This piece carries the column of a pedestal robot arm and passes its loads into a concrete floor, which may be drilled: up to 230 N m of tilt in any direction. Measured from the floor and the column's axis, the column's Ø168 foot sits at 45 mm height and has six M8 threads on a Ø106 circle, open from below. An M16 panel connector enters at the middle of the rear edge, 15 mm up, and its 3.4 mm cable must reach the column's hollow middle. Four bought rubber feet, Ø40 × 10 with M8 × 23 studs, go underneath. It must stay within 650 × 600 mm and 30 kg; 50 are needed a year, for dry rooms.

Weight can't hold 230 N m, so four M10 anchors do, on 320 × 400 mm. Two share the pull: 230 / (2 × 0.32) = 360 N each. Tilted across a corner, one takes about 460 N. Their heads sink into 18 mm counterbores from above, where they can be tightened with the column in place.

The main block, 435 × 504 × 46 mm, weighs 27 kg in aluminium and 79 in steel, so I mill it from 6061 plate. That also needs no pattern for 50 a year, at the price of many chips.

A recess 2 mm deep and 169 wide receives the column's foot. The M8 heads lie in counterbores below and clamp 22 mm of plate. A channel 28 mm wide leads the cable from the 14 mm rear wall, which is threaded M16, to a 40 mm bore. Pockets for the rubber feet leave the underside 1 mm off the floor. The plan has a front notch, scooped sides, a sloping rear pad and four corner bars, 567 mm over all.

The part in CadQuery (millimetres):

```python
"""Base. Routed from aluminium plate. Four floor anchors, not its weight, take the arm's torques."""

import math
import cadquery as cq

PITCH = {2: 0.4, 2.5: 0.45, 3: 0.5, 4: 0.7, 5: 0.8, 6: 1, 8: 1.25, 16: 1.5}
CLEAR = {2: 2.4, 2.5: 2.9, 3: 3.4, 4: 4.5, 5: 5.5, 6: 6.6, 8: 9}
CAP_SINK = {2: 4.2, 2.5: 5, 3: 6, 4: 7.5, 5: 9, 6: 11, 8: 15}


def polar(r, angle):
    return r * math.cos(math.radians(angle)), r * math.sin(math.radians(angle))


def circle_of(r, angles):
    return [polar(r, a) for a in angles]


def corners(x, y):
    return [(x, y), (-x, y), (-x, -y), (x, -y)]


BASE_W, BASE_D, BASE_H, BASE_CORNER, BASE_ROUND = 435, 504, 47, 9, 6
BAR_SPAN, BAR_W, BAR_LOW, BAR_TOP, BAR_IN = 567, 70, 16, 32, 0.3
BAR_BLEND, BAR_CORNER, BAR_ROUND, BAR_ROUND_FROM, BAR_ROOT = 8, 4, 2, 230, 8.5
NOTCH_MOUTH, NOTCH_W, NOTCH_D = 166, 106, 52
DIP_R, DIP_DEPTH, DIP_SLOPE = 36, 14, 40  # the hollow in the notch's upper edge
SCALLOP_L, SCALLOP_D = 320, 14
SCOOP_R, SCOOP_IN, SCOOP_RUN, SCOOP_FALL = 235, 150, 3.4, 18  # cone: radius and nearest x on top, run for 1 of fall
RISE_Y, RISE_W, RISE_Z = (100, 245), (185, 217), (49, 58)  # raised pad at the back
BASE_SEAT, BASE_SPOT, BASE_BORE, BASE_WALL, CHANNEL_W, CHANNEL_H = 45, 23, 40, 14, 28, 28
INLET_Z, INLET_THREAD = 15, 16
BASE_UNDER, FEET, RUBBER_D, RUBBER_H, RUBBER_STUD = 1, corners(190, 225), 40, 10, (8, 23)
ANCHORS = corners(160, 200)
ANCHOR_CLEAR = 11
ANCHOR_SINK = 18
ANCHOR_SEAT = 30
FOOT_R = 84
FOOT_BOLTS = circle_of(53, range(0, 360, 60))


def prism(points, low, top):
    """A prism between two heights over (x, y) corners. A third number rounds that corner."""
    body = cq.Workplane(origin=(0, 0, low)).polyline([p[:2] for p in points]).close().extrude(top - low)
    for x, y, size in (p for p in points if len(p) == 3):
        body = body.edges(cq.selectors.NearestToPointSelector((x, y, (low + top) / 2))).fillet(size)
    return body


def drill(body, points, d, start, end):
    """Round holes at points of the plan, between two heights."""
    return body.cut(cq.Workplane(origin=(0, 0, start)).pushPoints(points).circle(d / 2).extrude(end - start))


def tap(body, points, d, start, end):
    """Blind threads from below: the core hole goes two pitches further."""
    body = drill(body, points, d, start, end)
    return drill(body, points, d - PITCH[d], start, end + 2 * PITCH[d])


CENTRE = [(0, 0)]


def base_plate():
    x, y = BASE_W / 2, BASE_D / 2
    plate = prism([(x, y, BASE_CORNER), (-x, y, BASE_CORNER), (-x, -y, BASE_CORNER), (-NOTCH_MOUTH / 2, -y, 12), (-NOTCH_W / 2, NOTCH_D - y, 30),
                   (NOTCH_W / 2, NOTCH_D - y, 30), (NOTCH_MOUTH / 2, -y, 12), (x, -y, BASE_CORNER)], BASE_UNDER, BASE_H)
    r = (SCALLOP_L ** 2 / 4 + SCALLOP_D ** 2) / (2 * SCALLOP_D)
    scallop = cq.Workplane(origin=(x - SCALLOP_D + r, 0, 0)).circle(r).extrude(BASE_H + 1)
    return (
        plate.cut(scallop)
        .cut(scallop.mirror("YZ"))
        .edges("|Z")
        .filter(lambda e: abs(abs(e.Center().y) - SCALLOP_L / 2) < 0.1)
        .fillet(60)
        .faces(">Z")
        .edges()
        .fillet(BASE_ROUND)
    )


BAR_Y = (BASE_D / 2 - BAR_IN - BAR_W, BASE_D / 2 - BAR_IN)


def side_bar():
    """The one at +x and +y. Its top blends into the base's wall."""
    (near, far), x, y, tip, r = BAR_Y, BASE_W / 2, BASE_D / 2, BAR_SPAN / 2, BAR_ROUND
    blend = (
        cq.Workplane(origin=(x - 20, near - 20, BAR_LOW))
        .box(BAR_ROUND_FROM - x + 20, y - near + 40, BAR_TOP - BAR_LOW, centered=False)
        .union(prism([(x - 20, near - 20), (x - 0.01, near - 20), (x - 0.01, y - 0.01, BASE_CORNER), (x - 20, y - 0.01)],
                     BAR_TOP, BAR_TOP + BAR_BLEND + 0.5))
        .edges(cq.selectors.BoxSelector((x - 19, near - 19, BAR_TOP - 0.1), (x, y, BAR_TOP + 0.1)))
        .fillet(BAR_BLEND)
    )
    bar = prism([(x - 15, near - BAR_ROOT - 1), (x - 0.02, near - BAR_ROOT - 1), (x - 0.02, near, BAR_ROOT),
                 (BAR_ROUND_FROM, near), (BAR_ROUND_FROM, far), (x - 15, far)], BAR_LOW, BASE_H).intersect(blend)
    bulge = r * math.sqrt(0.5)
    for z, up in ((BAR_TOP, 1), (BAR_LOW, -1)):
        for side in (near - 2, far + 2):
            cutter = (
                cq.Workplane("XZ", origin=(BAR_ROUND_FROM, side, z))
                .moveTo(0, 0)
                .lineTo(r + 2, 0)
                .threePointArc((r + 2 - bulge, up * (bulge - r)), (2, -up * r))
                .lineTo(0, -up * r)
                .close()
                .revolve(360, (0, 0), (0, 1))
            )
            bar = bar.cut(cutter)
    end = (
        prism([(BAR_ROUND_FROM, near), (tip, near, BAR_CORNER), (tip, far, BAR_CORNER), (BAR_ROUND_FROM, far)], BAR_LOW, BAR_TOP)
        .faces("|Z")
        .edges("not <X")
        .fillet(r)
    )
    return bar.union(end)


def raised_pad():
    (front, back), (narrow, wide) = RISE_Y, RISE_W
    slope = (RISE_Z[1] - RISE_Z[0]) / (back - front)
    above = cq.Workplane(cq.Plane((0, front, RISE_Z[0]), (1, 0, 0), (0, -slope, 1))).rect(600, 600).extrude(50)
    return prism([(narrow / 2, front, 10), (wide / 2, back, 5), (-wide / 2, back, 5), (-narrow / 2, front, 10)],
                 BASE_H, RISE_Z[1] + 1).cut(above)


def channel():
    """The cable's way under the base, from the inlet to the column."""
    return (
        cq.Workplane()
        .box(CHANNEL_W, BASE_D / 2 - BASE_WALL, CHANNEL_H, centered=(True, False, False))
        .edges("|Z")
        .fillet(8.5)
    )


scoop = cq.Workplane(obj=cq.Solid.makeCone(
    SCOOP_R - SCOOP_RUN * SCOOP_FALL, SCOOP_R + SCOOP_RUN, SCOOP_FALL + 1,
    pnt=cq.Vector(SCOOP_IN + SCOOP_R, 0, BASE_H - SCOOP_FALL)))
dip = (
    cq.Workplane("XZ", origin=(0, 0, DIP_R))
    .circle(DIP_R)
    .extrude(40, both=True)
    .rotate((0, 0, 0), (1, 0, 0), DIP_SLOPE)
    .translate((0, NOTCH_D - BASE_D / 2, BASE_H - DIP_DEPTH))
)
inlet = cq.Workplane("XZ", origin=(0, BASE_D / 2 + 1, INLET_Z)).circle(INLET_THREAD / 2).extrude(BASE_WALL + 4)
bars = side_bar().mirror("YZ", union=True).mirror("XZ", union=True)

base = base_plate().cut(scoop).cut(scoop.mirror("YZ")).cut(dip)
base = base.union(bars).union(raised_pad())
base = drill(base, CENTRE, 2 * FOOT_R + 1, BASE_SEAT, BASE_H + 1)
base = drill(base, CENTRE, BASE_BORE, 0, BASE_H)
base = base.cut(channel())
base = drill(base, FOOT_BOLTS, CLEAR[8], 0, BASE_H)
base = drill(base, FOOT_BOLTS, CAP_SINK[8], 0, BASE_SPOT)
base = base.cut(inlet)
base = drill(base, ANCHORS, ANCHOR_CLEAR, 0, BASE_H)
base = drill(base, ANCHORS, ANCHOR_SINK, ANCHOR_SEAT, BASE_H)
base = drill(base, FEET, RUBBER_D + 2, 0, RUBBER_H)
base = tap(base, FEET, RUBBER_STUD[0], RUBBER_H, RUBBER_H + RUBBER_STUD[1] + 2)

result = base
```
